We need the bone of a running humanoid's forearm, from the elbow drive to the wrist. Datum: elbow axis (along y), with z up the straight arm and the hand below.

- Elbow drive: output face at y = -36, facing -y. It has a 16 mm spigot 2.5 mm high, six M4 threads on a 27 mm circle, and a 3 mm dowel on that circle. It gives 50 Nm peak. Its housing, 64 mm across, lies behind that face as far as y = 41.5, and the upper arm above it reaches 34 mm forward of the elbow axis; the part must clear both as it bends.
- A fixed 5 mm stop pin stands beside the drive's output on a 57.5 mm circle, at the rear and 20° above the level of the elbow axis. It reaches 3 mm past the output face. The elbow bends forward from 0 to 140° and must stop within 5° past each end.
- Wrist: centred on x = y = 0 at z = -300. Its slot is 20.1 mm wide and 3 mm deep, and an M6 screw comes up the middle.
- A cover is held by M4 screws from +y at z = -160 and -223.
- A cable is tied along the rear edge.

The hand's load acts 420 mm below the elbow. Make 40 a year; one design should serve both arms.

The drive's face lies 36 mm to one side of the wrist's centre, so the part is a plate and a bar joined by a step. I mill it from one 7075 block, from both sides; a joint there would have to carry 40 of the elbow's 50 Nm.

The plate is 8 mm thick with a 34 mm radius head round the drive's screws. A groove 6 mm wide and 3.3 mm deep takes the stop pin over about 148°, the range plus 4° at each end. Between z = -80 and -96 the full block depth bridges to a 24 × 20 mm bar, whose 20 mm fits the wrist's slot.

The weakest solid section is the plate's neck, 8 × 24 mm at z = -74. It carries 50 × 346 / 420 = 41 Nm, or 54 MPa. The bar can therefore lose three 15 × 48 mm windows, which leave 4.5 mm rails and an edge for the cable tie. The cover's threads sit in the solid bridges between them.

CAD program (CadQuery, mm):

```python
"""Forearm spine."""

import math
import cadquery as cq


def polar(radius, angle):
    return radius * math.cos(math.radians(angle)), radius * math.sin(math.radians(angle))


FOREARM = 300
ELBOW_RANGE = (0, 140)
LEAD = 0.5
SLIP = 0.04
CLEARANCE = 4.5
COUNTERBORE = 8
MOUNT_CIRCLE = 57.5     # of mounting and tie screws
OUTPUT = (6, 27)        # count, circle
PILOT = 16
DOWEL = 3
OVERTRAVEL = 3
STOP_GROOVE = (6, 3.3)
ARM_PLATE = 8
ARM_RING = 34
ELBOW_Y = -29
ELBOW_FACE = ELBOW_Y - 7
ELBOW_SUNK = 4.2
SPINE_BAR, SPINE_JOG = (24, 20), (80, 96)
SPINE_WINDOWS = [(0, -42, 15, 36), *((0, z, 15, 48) for z in (-128, -192, -254))]
FOREARM_SCREWS = (4, 10, (-160, -223))  # thread, depth, stations
WRIST_SCREW = (6, 14)                   # thread, depth


def arc_slot(plane, radius, middle, sweep, wide):
    """A slot along an arc about the origin."""
    first, last, half = middle - sweep / 2, middle + sweep / 2, wide / 2
    return (
        plane.moveTo(*polar(radius - half, first))
        .threePointArc(polar(radius - half, middle), polar(radius - half, last))
        .threePointArc(polar(math.hypot(radius, half), last + math.degrees(math.atan2(half, radius))), polar(radius + half, last))
        .threePointArc(polar(radius + half, middle), polar(radius + half, first))
        .threePointArc(polar(math.hypot(radius, half), first - math.degrees(math.atan2(half, radius))), polar(radius - half, first))
        .close()
    )


(wide, thick), (start, end), outer = SPINE_BAR, SPINE_JOG, ELBOW_FACE - ARM_PLATE

# The elbow ring runs into the bar through a hollow on each side
hollow = 40
u, v = wide / 2 + hollow, 6 - start
angle = math.degrees(math.atan2(v, -u) - math.acos((ARM_RING + hollow) / math.hypot(u, v)))
ring_x, ring_z = polar(ARM_RING, angle)
dx, dz = polar(hollow, angle)
neck_x, neck_z = -u - dx, v - dz

spine = (
    cq.Workplane("XZ", origin=(0, thick / 2, 0))
    .moveTo(ring_x, ring_z)
    .lineTo(neck_x, neck_z)
    .tangentArcPoint((-wide / 2, v), relative=False)
    .lineTo(-wide / 2, -FOREARM)
    .lineTo(wide / 2, -FOREARM)
    .lineTo(wide / 2, v)
    .tangentArcPoint((-neck_x, neck_z), relative=False)
    .lineTo(-ring_x, ring_z)
    .threePointArc((0, ARM_RING), (ring_x, ring_z))
    .close()
    .extrude(thick / 2 - outer)
)

# Seen from the side: elbow plate, jog and bar
side = (
    cq.Workplane("YZ")
    .polyline([
        (outer, 40), (ELBOW_FACE, 40), (ELBOW_FACE, -start), (thick / 2, -start),
        (thick / 2, -FOREARM), (-thick / 2, -FOREARM), (-thick / 2, -end), (outer, -end),
    ])
    .close()
    .extrude(40, both=True)
)
spine = spine.intersect(side)

for x, z, w, h in SPINE_WINDOWS:
    spine = spine.cut(cq.Workplane("XY").box(w, 100, h).edges("|Y").fillet(6.5).translate((x, 0, z)))

# Pilot bore with its lead-in, dowel hole and screw holes in the plate that the elbow turns
elbow_face = cq.Workplane("ZX", origin=(0, ELBOW_FACE, 0))
spine = spine.copyWorkplane(elbow_face).cskHole(PILOT, PILOT + 2 * LEAD, 90, depth=ARM_PLATE)
spine = spine.copyWorkplane(elbow_face).pushPoints([(OUTPUT[1] / 2, 0)]).hole(DOWEL + SLIP, ARM_PLATE)
spine = (
    spine.copyWorkplane(cq.Workplane("XZ", origin=(0, outer, 0)))
    .polarArray(OUTPUT[1] / 2, 0, 360, OUTPUT[0])
    .cboreHole(CLEARANCE, COUNTERBORE, ELBOW_SUNK, depth=ARM_PLATE)
)

# The way of the stop pin
(low, high), (groove, deep) = ELBOW_RANGE, STOP_GROOVE
spine = spine.cut(
    arc_slot(cq.Workplane("XZ", origin=(0, ELBOW_FACE, 0)), MOUNT_CIRCLE / 2, 90, high - low + 2 * OVERTRAVEL, groove).extrude(deep)
)

# Tapped holes
d, depth, stations = FOREARM_SCREWS
spine = (
    spine.copyWorkplane(cq.Workplane("ZX", origin=(0, thick / 2, 0)))
    .pushPoints([(z, 0) for z in stations])
    .hole(d, depth)
)
spine = spine.copyWorkplane(cq.Workplane("YX", origin=(0, 0, -FOREARM))).hole(*WRIST_SCREW)

result = spine
```
